Across the floor of a tracked mower's chassis, just ahead of the engine, something must carry the lift's forces to the side walls. The chassis is a 4 mm folded channel, 500 mm wide inside, with a 4 mm inner bend radius. Measured from the centreline and the floor's top, a rib from the lift's pivot meets it 138 mm to the right and pushes up with as much as 5 kN, while the two plates that anchor the lift's rod, 73 and 103 mm to the right, add 2 kN upwards between them. A similar but lightly loaded rib meets it 138 mm to the left. From behind, two plates that bear the engine butt against it up to 49 mm above the floor, one 86 to 92 mm to the right, the other 74 to 82 mm to the left. The tracks stand outside the walls, 340 mm from the centreline, and under the machine's 330 kg they bend it too; a bulkhead behind the engine shares that moment. Drive belts cross overhead on the right, 88 mm above the floor. Mud and oil collect here. 200 a year.

I treat it as a beam held at both walls, and leave out the help it gets from the floor. With 5 kN and 2 kN on the right, the largest moment is about 600 N m, at the rod's anchor. The machine's weight puts 1.62 kN on each track, 90 mm outside the wall. That is 146 N m at most and bends the beam the other way, so I leave it out.

A plate on edge is the simplest beam that the ribs can butt against and be welded to from both sides. At 8 x 60 mm its section modulus is 4,800 mm³, so the stress is 125 MPa in S235. A folded channel would be lighter, but its thin web would need stiffening at each rib. The 60 mm height stays 28 mm below the belts.

The plate is laser cut, and welded to floor and walls. The full 500 mm would leave no room if the channel is folded a little narrow, so it is 499 mm long, and the welds bridge the gaps. Its lower corners are cut off by 8 mm to clear the channel's bends. Four 26 mm holes lie at mid height, where they take only 8 % off the section modulus. Three are 45 mm apart. At the same spacing the fourth, 95 mm to the left, would begin right at the face of the engine's left bearer and break a 4 mm weld there for 19 mm. It lies at 108 mm instead, which leaves 13 mm to the bearer and to the rib.

CAD program (CadQuery, mm):

```python
"""Cross member.

x runs from the centreline to the machine's left, y to its rear, z up from the ground; the floor's top is at z = 126.
"""

import cadquery as cq

TUB_T = 4
TUB_X = 254
TUB_Z = 122
WALL_X, FLOOR_Z = TUB_X - TUB_T, TUB_Z + TUB_T
CROSS_T = 8
CROSS_Y = 219
CROSS_TOP = 186
CROSS_X = WALL_X - 0.5  # the welds bridge the gaps to the walls
HOLES_X = (-40, 5, 50, 108)  # the last lies midway between the left bearer and the left rib


def across(y):
    """The plane at y, with (x, z) as its axes; it faces forward."""
    return cq.Workplane("XZ", origin=(0, y, 0))


def both_sides(half):
    """A half outline, followed by its mirror image."""
    return [*half, *((-x, z) for x, z in reversed(half))]


TUB_CORNER = [(CROSS_X - 8, FLOOR_Z), (CROSS_X, FLOOR_Z + 8)]

result = (
    across(CROSS_Y)
    .polyline(both_sides([*TUB_CORNER, (CROSS_X, CROSS_TOP)]))
    .close()
    .pushPoints([(x, (FLOOR_Z + CROSS_TOP) / 2) for x in HOLES_X])
    .circle(26 / 2)
    .extrude(-CROSS_T)
)
```
